This piece joins the turning ring of an elbow gear to the robot's forearm. Datum: the gear ring's front face; plus is into the gear.

- Gear ring: 85 mm outside, 66 mm bore, sixteen M4 on a 75 mm circle.
- Ball bearing 37 mm outside, 7 mm wide, from +0.5 to +7.5; its inner ring, 28.8 mm across, turns at 3,030 rpm.
- Cable tube, 14 mm outside and 12 mm inside, starts at −6 and runs back through the bearing. Leads pass through it and must not chafe.
- Forearm ring: 106 mm bore, from −16 to −5.5, twelve radial M4 at −10.75, every 30°. It is taken off for repairs.
- The joint's fixed housing, 110 mm bore, ends at −5.
- Torque 188 N m peak; tilting moment 245 N m.
- 3,000 a year.

All the seats share one axis, so the flange is turned from bar and its holes drilled in a jig. 7075-T6 suits threads that are undone at each repair.

The forearm ring slides over a 105.95 mm spigot and stops against a collar of 109.2 mm, which turns 0.4 mm clear of the housing. The spigot wall is 6.5 mm, 1.6 times the M4 thread. At peak torque each radial screw carries 188 N m / (12 × 53 mm) = 296 N; the tilting moment adds up to 245 N m / (6 × 53 mm) = 770 N.

A 7.5 mm disc takes the sixteen gear screws. Its pilot, 65.95 mm across, centres it in the gear ring and holds the bearing over its whole width. The shoulder behind the bearing is opened to 34 mm, clear of the spinning inner ring.

The cable tube is pressed 5.5 mm deep into a 13.97 mm bore, against a lip with a rounded 12 mm mouth for the leads.

The part in CadQuery (millimetres):

```python
"""Medium output flange. The gear ring's front face, the brief's datum, lies at z = -61 here; plus is into the gear in both."""

import cadquery as cq

CLEAR = {2: 2.4, 2.5: 2.9, 3: 3.4, 4: 4.5, 5: 5.5, 6: 6.6, 8: 8.5}
LEAD_IN = 0.5
PLAY = 0.05
TIGHT = 0.03
SEAM_GAP = 0.5
CABLE_TUBE = (14, 12)  # a power plug passes through it

r = 59  # barrel
lip = 66  # port axis to the output end
band = 11  # width of a seam
spigot = 53  # radius on which two rings couple
radial = (4, 12)  # coupling screws: thread, count
wall = 4  # barrel
spline = (32, 37.5, 42.5)  # radii: teeth, output screws, output ring
bolt = (4, 16)  # output screws: thread, count
bearing = (37, 7)  # outside, width
shoulder = 1  # height of the step that the front bearing lies against

ring_end = band - SEAM_GAP
mouth = -lip
gear_r = r - wall
gear_front = 5 - lip
front_bearing = gear_front + 0.5
pilot_end = front_bearing + bearing[1]
flange_floor = -lip - 2.5
spigot_wall = 2 * radial[0] - 1.5

# Spigot and stop collar, pilot in the output ring, seat of the front bearing, press seat of the cable tube, and a rounded mouth for the leads.
tip, stop, recess = mouth - band + 0.5, mouth - SEAM_GAP, spigot - spigot_wall
spigot_r, pilot, collar = spigot - PLAY / 2, spline[0] + 1 - PLAY / 2, gear_r - 0.4
collar_end = 2 - lip
seat, relief, tube = bearing[0] / 2, bearing[0] / 2 - shoulder - 0.5, (CABLE_TUBE[0] - TIGHT) / 2
tube_top = front_bearing - 1
mouth_edge = 1.2

flange = (
    cq.Workplane("XZ")
    .moveTo(recess, tip)
    .lineTo(spigot_r - LEAD_IN, tip)
    .lineTo(spigot_r, tip + LEAD_IN)
    .lineTo(spigot_r, stop)
    .lineTo(collar, stop)
    .lineTo(collar, collar_end - LEAD_IN)
    .lineTo(collar - LEAD_IN, collar_end)
    .lineTo(spline[2], collar_end)
    .lineTo(spline[2], gear_front)
    .lineTo(pilot, gear_front)
    .lineTo(pilot, pilot_end - LEAD_IN)
    .lineTo(pilot - LEAD_IN, pilot_end)
    .lineTo(seat + LEAD_IN, pilot_end)
    .lineTo(seat, pilot_end - LEAD_IN)
    .lineTo(seat, front_bearing)
    .lineTo(relief, front_bearing)
    .lineTo(relief, tube_top)
    .lineTo(tube + LEAD_IN, tube_top)
    .lineTo(tube, tube_top - LEAD_IN)
    .lineTo(tube, flange_floor + 1.5)
    .lineTo(CABLE_TUBE[1] / 2, flange_floor + 1.5)
    .lineTo(CABLE_TUBE[1] / 2, flange_floor + mouth_edge)
    .tangentArcPoint((mouth_edge, -mouth_edge))
    .lineTo(recess, flange_floor)
    .close()
    .revolve(360, (0, 0), (0, 1))
)

# output screws
flange = flange.cut(
    cq.Workplane("XY", origin=(0, 0, flange_floor))
    .polarArray(spline[1], 0, 360, bolt[1])
    .circle(CLEAR[bolt[0]] / 2)
    .extrude(gear_front - flange_floor)
)

# coupling screws
depth = spigot_wall + 1
screw = (
    cq.Workplane("YZ", origin=(spigot - depth, 0, mouth - band + ring_end / 2))
    .circle(radial[0] / 2)
    .extrude(depth)
)
for k in range(radial[1]):
    flange = flange.cut(screw.rotate((0, 0, 0), (0, 0, 1), 360 * k / radial[1]))

result = flange
```
